- Propeller for a quadcopter, 10 inches across with 5 inches of pitch, turning clockwise seen from above.
- Mates with a 5 mm shaft. It sits on a flat hub face 14 mm across, which is the datum, z = 0.
- An M5 nut, 6.2 mm high with an 11.8 mm flange, clamps it from above. The shaft ends at z = 16.
- The next propeller's axis is 264 mm away, with a disc of the same size. The motor's rim, 37.5 mm across, reaches up to z = -3.
- Works at up to 13,200 rpm, with 37 N of thrust and 0.56 N m.
- Hits grass and branches, and is replaced often, so it must be cheap.
- 4,000 a year, besides spares.

At 13,200 rpm the blades pull outward harder than they lift: I estimate 680 N at each root against 12 N of thrust a blade. So the blade thickens from 1.2 mm at the tip to more than 4 mm at the hub, and a 1 mm radius blends it in. That puts the root near 30 MPa, which glass-filled nylon bears, and the nylon gives a little when it hits a branch.

Three blades share the thrust within the fixed diameter. Seen from above, the blade is widest, 27.5 mm, at radius 48 and narrows to 13.5 mm at the tip. From radius 84 outward the twist gives about 120 mm of pitch. The edges are 0.7 mm thick, so the mould fills them.

Injection moulding suits 4,000 a year and repeats the twist exactly. The hub is 14 mm across and 8 mm high, which leaves the whole nut on the thread. Three 2.2 mm holes, 6 mm deep, core it from below between the roots, where they don't weaken the blades.

CAD program (FreeCAD, mm):

```python
"""Propeller CW."""

import math
import FreeCAD as App
import Part
from FreeCAD import Vector

BLADES, HUB_D, HUB_H, HUB_BORE, EDGE_LAND, CAMBER = 3, 14, 8, 5.1, 0.7, 0.035
BLADE_ROWS = [(4, 5.2, -5, 4.9, 2.5, 4.8), (12, 6.8, -5.4, 5.5, 1.7, 4.4), (21, 8.6, -7, 5.9, 0.9, 3.7),
              (30, 10, -10.5, 6.2, 0, 3.1), (39, 11, -14.4, 6.4, -0.9, 2.6), (48, 11.5, -16, 6.4, -1.3, 2.3),
              (58, 11.9, -15.3, 6.3, -0.8, 2.2), (70, 12, -13.9, 6.2, -0.1, 2.0), (84, 11.8, -12.2, 6.0, 0.6, 1.8),
              (98, 11.1, -10.4, 5.7, 1.4, 1.6), (112, 9.6, -8.5, 5.4, 2.2, 1.4), (127, 7, -6.5, 5.0, 2.9, 1.2)]
ROOT_R = 1  # blend from blade to hub; the root bears 680 N and about 30 MPa at 13,200 rpm
HUB_CORE_AT, HUB_CORE_D, HUB_CORE_H = 4.8, 2.2, 6  # cored from below between the roots


def blade_line(row, hand, lift=0.0):
    """Points across a blade from edge to edge: its camber line, or with lift +1 or -1 its upper or lower face."""
    r, lead, trail, lead_z, trail_z, thick = row
    points = []
    for u in (0, 0.08, 0.3, 0.55, 0.8, 1):
        arch = CAMBER * (lead - trail) * 4 * u * (1 - u) * min(r / 40, 1)
        half = EDGE_LAND / 2 + (thick - EDGE_LAND) / 2 * 2.6 * math.sqrt(u) * (1 - u)
        points.append(Vector(r, hand * (lead + (trail - lead) * u), lead_z + (trail_z - lead_z) * u + arch + lift * half))
    return points


def spline(points):
    curve = Part.BSplineCurve()
    curve.interpolate(points)
    return curve.toShape()


hand = -1
origin, axis = Vector(0, 0, 0), Vector(0, 0, 1)

sections = []
for row in BLADE_ROWS:
    upper, lower = blade_line(row, hand, 1), blade_line(row, hand, -1)
    sections.append(Part.Wire([
        spline(upper),
        Part.LineSegment(upper[-1], lower[-1]).toShape(),
        spline(lower[::-1]),
        Part.LineSegment(lower[0], upper[0]).toShape(),
    ]))
blade = Part.makeLoft(sections, True, False, False, 8)

hub = Part.makeCylinder(HUB_D / 2, HUB_H).rotated(origin, axis, 180 / BLADES)
blades = [blade.rotated(origin, axis, i * 360 / BLADES) for i in range(BLADES)]
propeller = hub.fuse(blades).removeSplitter()

root_edges = [e for e in propeller.Edges if isinstance(e.Curve, Part.BSplineCurve)
              and math.hypot(e.CenterOfMass.x, e.CenterOfMass.y) < HUB_D / 2 + ROOT_R]
propeller = propeller.makeFillet(ROOT_R, root_edges)

propeller = propeller.cut(Part.makeCylinder(HUB_BORE / 2, HUB_H + 2, Vector(0, 0, -1)))
core = Part.makeCone(HUB_CORE_D / 2, HUB_CORE_D / 2 - 0.1, HUB_CORE_H, Vector(HUB_CORE_AT, 0, 0))
for i in range(BLADES):
    propeller = propeller.cut(core.rotated(origin, axis, (180 + i * 360) / BLADES))

result = propeller
Part.show(result)
```
